The fixed foot of a floor-mounted robot arm, 400 a year, stands on four M16 bolts on a 280 mm square and carries a waist reducer that loads it with 1.2 kN m of overturning moment. Measured from the floor under the waist axis, the reducer seats at z = 173 with a 140 mm spigot, 3 mm long, eight M10 threads on a 116 mm circle and an 8 mm diamond pin at x = -58, which only clocks it; a 74 mm cable sleeve flange hangs 5 mm below that face, and a cable bundle runs down the axis to a clamp at z = 54, beside the axis. At the rear, x = -200, a lid with screws on 134 x 114 mm, centred at z = 74, brings in a tray 116 wide and 160 long, while at x = -149 a 46 mm long steel stop block takes 6.1 kN sideways from a nose that passes at z = 222; metal dust must stay out. A 284 mm steel cover closes the underside at z = 5, with six M4 screws on a 270 mm circle. The reducer takes its grease through a 5 mm way in its seat, 58 mm from the axis at 45 degrees to x, and the earth wire ends on an M5 screw inside.

The base must be stiff, hollow and closed to dust, and its mass does no harm. Cast iron poured in sand round one core gives the cone, rear box and stop post in one piece.

The cone's wall is about 12 mm. Its roof is 21 mm thick under the reducer, with the M10 heads sunk 7 mm from inside. The moment pulls each screw by up to 4 × 1200 / (8 × 0.116) = 5.2 kN, well within an M10's preload.

Four feet, 64 mm across, stand 6 mm below the plate, so only they meet the floor. A bolt pair 307 mm from the opposite foot edge sees about 2 kN a bolt.

The box mouth is 124 x 100 mm, which passes the tray and leaves a face for the lid. The post ends at z = 216, 6 mm under the nose. A 6 mm deep pocket keys the stop block, so its two M8 screws don't take the blow in shear. A shelf cast inside holds the cable clamp.

CAD program (CadQuery, mm):

```python
"""Base."""

import math
import cadquery as cq

CENTRE = [(0, 0)]
PITCH = {4: 0.7, 5: 0.8, 8: 1.25}
CLEAR = {10: 11, 16: 17.5}
COUNTERBORE = {10: 18, 16: 32}
DRAFT = 1.2
STOCK = 3
LEAD = 0.5
PLAY = 0.06
DOWEL = {8: 20}  # pins, diameter: length; half of it stands in each piece
DOWEL_END_ROOM = 0.5


def up(z, x=0, y=0): return cq.Plane((x, y, z), (1, 0, 0), (0, 0, 1))


def down(z, x=0, y=0): return cq.Plane((x, y, z), (1, 0, 0), (0, 0, -1))


def near(y, x=0, z=0): return cq.Plane((x, y, z), (1, 0, 0), (0, -1, 0))


def front(x, y=0, z=0): return cq.Plane((x, y, z), (0, 1, 0), (1, 0, 0))


def rear(x, y=0, z=0): return cq.Plane((x, y, z), (0, -1, 0), (-1, 0, 0))


def radial(r, angle, z): return cq.Plane((*polar(r, angle), z), (0, 0, 1), (*polar(1, angle), 0))


def polar(r, angle): return r * math.cos(math.radians(angle)), r * math.sin(math.radians(angle))


def circle(d, count): return [polar(d / 2, 180 / count + 360 * k / count) for k in range(count)]


def four(u, v): return [(-u, -v), (u, -v), (u, v), (-u, v)]


def pair(u, v=0): return [(-u, v), (u, v)]


def oblong(u0, v0, u1, v1, r): return [(u0 + r, v0 + r, r), (u1 - r, v0 + r, r), (u1 - r, v1 - r, r), (u0 + r, v1 - r, r)]


def square(u, v, r): return oblong(-u, -v, u, v, r)


def grown(corners, by): return [(u, v, r + by) for u, v, r in corners]


# hollow cycloidal reducer size 35C
CYCLOID = dict(out=140, out_spots=circle(116, 8), dowel=[(-58, 0)])
CLAMP_PITCH = 17
FLOOR_BOLT, FOOT_AT, FOOT_R, FOOT_H = 140, 135, 32, 25
PLATE_HALF, PLATE_Z, PLATE_T = 155, 6, 15
CONE = [(150, 20), (134, 33), (121, 60), (112, 90), (102, 156)]
CONE_WALL, CONE_TOP, NECK_R, BASE_TOP, BASE_ROOF = 12, 160, 90, 176, 152
BOX_X, BOX_HALF, BOX_TOP, BOX_MID = -200, 78, 141, 74
BOX_ROOM, BOX_MOUTH = square(68, 57, 16), square(62, 50, 10)
LID_BOLTS = four(67, 57)
POST = [(-172, -40, 6), (-116, -15, 6), (-116, 15, 6), (-172, 40, 6)]
POST_TOP = 216
STOP_X = -149
STOP_SUNK = 6
STOP_HALF = 18.5
STOP_R = 4.5
STOP_FLANK = 13
NOSE_HALF = 16
PAD_T = 5
STOP = [(u, side * (polar(-STOP_X - u, STOP_FLANK)[1] - NOSE_HALF - PAD_T - STOP_R) / polar(1, STOP_FLANK)[0], STOP_R) for u, side in four(STOP_HALF, 1)]
STOP_BOLTS = pair(10)
SOLE_D = 284
SOLE_Z = 5
SOLE_BOLTS = circle(270, 6)
EARTH, ROOF_BOSS = (0, -74), 6
DRAIN_ANGLE = 45
DRAIN_D = 5
DRAIN_Z = 167.5
DRAIN = [polar(58, DRAIN_ANGLE)]
SHELF, SHELF_Z, SHELF_T, SHELF_CLAMP_X = oblong(64, -24, 135, 24, 6), 54, 13, 73  # it holds the lower end of the harness's twist length


def tangents(corners):
    """For each corner: where its arc begins, its middle, and where it ends."""
    normals = []
    for (u0, v0, r0), (u1, v1, r1) in zip(corners, corners[1:] + corners[:1]):
        turn = math.atan2(v1 - v0, u1 - u0) - math.acos((r0 - r1) / math.hypot(u1 - u0, v1 - v0))
        normals.append((math.cos(turn), math.sin(turn)))
    arcs = []
    for (u, v, r), a, b in zip(corners, normals[-1:] + normals, normals):
        size = math.hypot(a[0] + b[0], a[1] + b[1])
        m = ((a[0] + b[0]) / size, (a[1] + b[1]) / size)
        arcs.append([(u + r * n[0], v + r * n[1]) for n in (a, m, b)])
    return arcs


def outline(corners, plane):
    arcs = tangents(corners)
    sketch = cq.Workplane(plane).moveTo(*arcs[0][0])
    for (_, middle, end), following in zip(arcs, arcs[1:] + arcs[:1]):
        sketch = sketch.threePointArc(middle, end).lineTo(*following[0])
    return sketch.close()


def prism(plane, corners, height):
    return outline(corners, plane).extrude(height)


def drafted(z, corners, height, edge=0):
    """A cast body that narrows upwards from z, with a rounded top."""
    top = grown(corners, -height * math.tan(math.radians(DRAFT)))
    wires = [outline(corners, up(z)).val(), outline(top, up(z + height)).val()]
    body = cq.Workplane(obj=cq.Solid.makeLoft(wires, True))
    return body.faces(">Z").edges().fillet(edge) if edge else body


def spun(points):
    """A body of revolution about Z, through (radius, height); a list among the points is a smooth curve."""
    profile = cq.Workplane("XZ").moveTo(*points[0])
    for p in points[1:]:
        if isinstance(p, list):
            profile = profile.lineTo(*p[0]).spline(p[1:], includeCurrent=True)
        else:
            profile = profile.lineTo(*p)
    return profile.close().revolve(360, (0, 0, 0), (0, 1, 0))


def placed(plane, spots, points):
    """The same body of revolution at each of the spots, about the plane's normal."""
    body = spun(points).val()
    return cq.Workplane(plane).pushPoints(spots).eachpoint(lambda loc: body.moved(loc), True)


def blend(casting, body, radius=3):
    """Joins a body to the casting, with a fillet along the seam."""
    old = cq.Compound.makeCompound(casting.edges().vals() + body.edges().vals())

    def on_seam(edge):
        return cq.Vertex.makeVertex(*edge.positionAt(0.5).toTuple()).distance(old) > 1e-3

    return casting.union(body).edges().filter(on_seam).fillet(radius)


def faced(plane, u0, v0, u1, v1):
    return cq.Workplane(plane).center(u0, v0).box(u1 - u0, v1 - v0, 3 * STOCK, centered=False)


def seat(plane, d, depth, lead=LEAD):
    r = d / 2
    mouth = [(r, -lead), (r + lead, 0)] if lead else []
    return placed(plane, CENTRE, [(0, -depth), (r, -depth), *mouth, (r + lead, 1), (0, 1)])


def drilled(plane, spots, d, depth, head=0, sink=0, pilot=None, tip=0.18):
    """Holes with a drill point; pilot is the diameter and full depth of the drill that starts them."""
    core, end = pilot or (d, depth)
    step = [(core / 2, -depth), (d / 2, -depth)] if pilot else []
    mouth = [(d / 2, -sink), (head / 2, -sink), (head / 2, 2)] if head else [(d / 2, 2)]
    return placed(plane, spots, [(0, -end - tip * core), (core / 2, -end), *step, *mouth, (0, 2)])


def bolted(plane, spots, m, depth, sink):
    return drilled(plane, spots, CLEAR[m], depth + 0.5, COUNTERBORE[m], sink)


def tapped(plane, spots, m, depth, head=0, sink=0, tip=0.18):
    pilot = (round(m - PITCH[m] + 0.001, 1), depth + 2 * PITCH[m])
    return drilled(plane, spots, m, depth, head, sink, pilot, tip)


def reamed(plane, spots, d, depth):
    return drilled(plane, spots, d, depth, pilot=(round(d - 0.2, 1), depth + 1))


def base_skin():
    side = [(FOOT_AT, -FOOT_AT, FOOT_R - 3), (PLATE_HALF + 30, -95, -30), (PLATE_HALF + 30, 95, -30)]
    plate = [(u * c - v * s, u * s + v * c, r) for c, s in ((1, 0), (0, 1), (-1, 0), (0, -1)) for u, v, r in side]
    foot = [(0, -STOCK), (FOOT_R - 0.5, -STOCK), (FOOT_R, PLATE_Z), (FOOT_R - 0.5, FOOT_H - 2), (FOOT_R - 2.5, FOOT_H), (0, FOOT_H)]
    cone = spun([(0, SOLE_Z - STOCK), (SOLE_D / 2 + 2, SOLE_Z - STOCK), (SOLE_D / 2 + 3, PLATE_Z + 1), CONE, (CONE[-1][0] - 3, CONE_TOP), (NECK_R + 2, CONE_TOP),
                 (NECK_R, CONE_TOP + 2), (NECK_R - 0.5, BASE_TOP + STOCK), (0, BASE_TOP + STOCK)])
    skin = blend(drafted(PLATE_Z, plate, PLATE_T, edge=2), cone)
    skin = skin.union(placed(up(0), four(FOOT_AT, FOOT_AT), foot))
    skin = blend(skin, drafted(PLATE_Z, oblong(BOX_X - 5.5, -BOX_HALF, -40, BOX_HALF, 8), BOX_TOP - PLATE_Z, edge=3))
    skin = blend(skin, drafted(BOX_TOP - 6, POST, POST_TOP + STOCK - BOX_TOP + 6))
    return skin.union(drafted(BOX_TOP - 6, oblong(-125, -17, -85, 17, 5), 21, edge=3))  # web between post and cone


def base_room():
    wall = [(r - CONE_WALL, z - 4) for r, z in CONE[1:-1]] + [(CONE[-1][0] - CONE_WALL + 1, BASE_ROOF - 8)]
    boss = spun([(0, BASE_ROOF + 1), (10, BASE_ROOF + 1), (9, BASE_ROOF - ROOF_BOSS), (0, BASE_ROOF - ROOF_BOSS)])
    return (
        spun([(0, 0), (128, 0), (128, 18), wall, (wall[-1][0] - 4, BASE_ROOF), (0, BASE_ROOF)])
        .union(prism(front(BOX_X + 10, 0, BOX_MID), BOX_ROOM, 150))
        .union(prism(front(BOX_X - 10, 0, BOX_MID), BOX_MOUTH, 30))
        .union(drafted(BOX_TOP - 14, [(-161, -24, 5), (-128, -9, 5), (-128, 9, 5), (-161, 24, 5)], 52, edge=3))
        .cut(boss.translate((*EARTH, 0)))
        .cut(drafted(SHELF_Z, SHELF, SHELF_T, edge=3))
    )


part = base_skin().cut(base_room())

# feet
part = part.cut(faced(down(0), -170, -170, 170, 170))
# seat of the bottom cover, and its screws
part = part.cut(seat(down(SOLE_Z - 3), SOLE_D + 12, 3, 0))
part = part.cut(tapped(down(SOLE_Z), SOLE_BOLTS, 4, 8))
# carrier screws
part = part.cut(bolted(down(BASE_ROOF), CYCLOID["out_spots"], 10, 27, 7))
# earth screw
part = part.cut(tapped(down(BASE_ROOF - ROOF_BOSS, *EARTH), CENTRE, 5, 12, head=22, sink=2))
# floor dowels
part = part.cut(reamed(down(0), four(FOOT_AT - 19, FOOT_AT), 10, 12))
# top of the post
part = part.cut(faced(up(POST_TOP), -185, -50, -105, 50))
# top of the neck
part = part.cut(faced(up(BASE_TOP), -95, -95, 95, 95))
# pilot of the carrier
part = part.cut(seat(up(BASE_TOP), CYCLOID["out"], 3))
# cable way
part = part.cut(seat(up(BASE_TOP - 3), 76, 23))
# dowel
part = part.cut(reamed(up(BASE_TOP - 3), CYCLOID["dowel"], 8, DOWEL[8] / 2 + DOWEL_END_ROOM))
# grease way
part = part.cut(drilled(up(BASE_TOP - 3), DRAIN, DRAIN_D, BASE_TOP - 3 - DRAIN_Z))
# clamp screws
part = part.cut(tapped(down(SHELF_Z, SHELF_CLAMP_X), [(0, -CLAMP_PITCH), (0, CLAMP_PITCH)], 4, 8))
# floor bolts
part = part.cut(bolted(up(FOOT_H), four(FLOOR_BOLT, FLOOR_BOLT), 16, FOOT_H, 2))
# seat of the stop block, and its screws
part = part.cut(prism(up(POST_TOP - STOP_SUNK, STOP_X), grown(STOP, PLAY), STOP_SUNK + 1))
part = part.cut(tapped(up(POST_TOP - STOP_SUNK, STOP_X), STOP_BOLTS, 8, 20))
# face of the box
part = part.cut(faced(rear(BOX_X, 0, BOX_MID), -82, -72, 82, 72))
# lid screws
part = part.cut(tapped(rear(BOX_X, 0, BOX_MID), LID_BOLTS, 5, 9))
# rivet holes of the rating plate
part = part.cut(drilled(near(-BOX_HALF, -149, 72), four(29, 28), 2.5, 6))
# lower waist grease port, and its grease way
part = part.cut(tapped(radial(NECK_R, DRAIN_ANGLE, DRAIN_Z), CENTRE, 8, 12, tip=0.3))
part = part.cut(drilled(radial(NECK_R, DRAIN_ANGLE, DRAIN_Z), CENTRE, DRAIN_D, 35, tip=0.3))

result = part
```
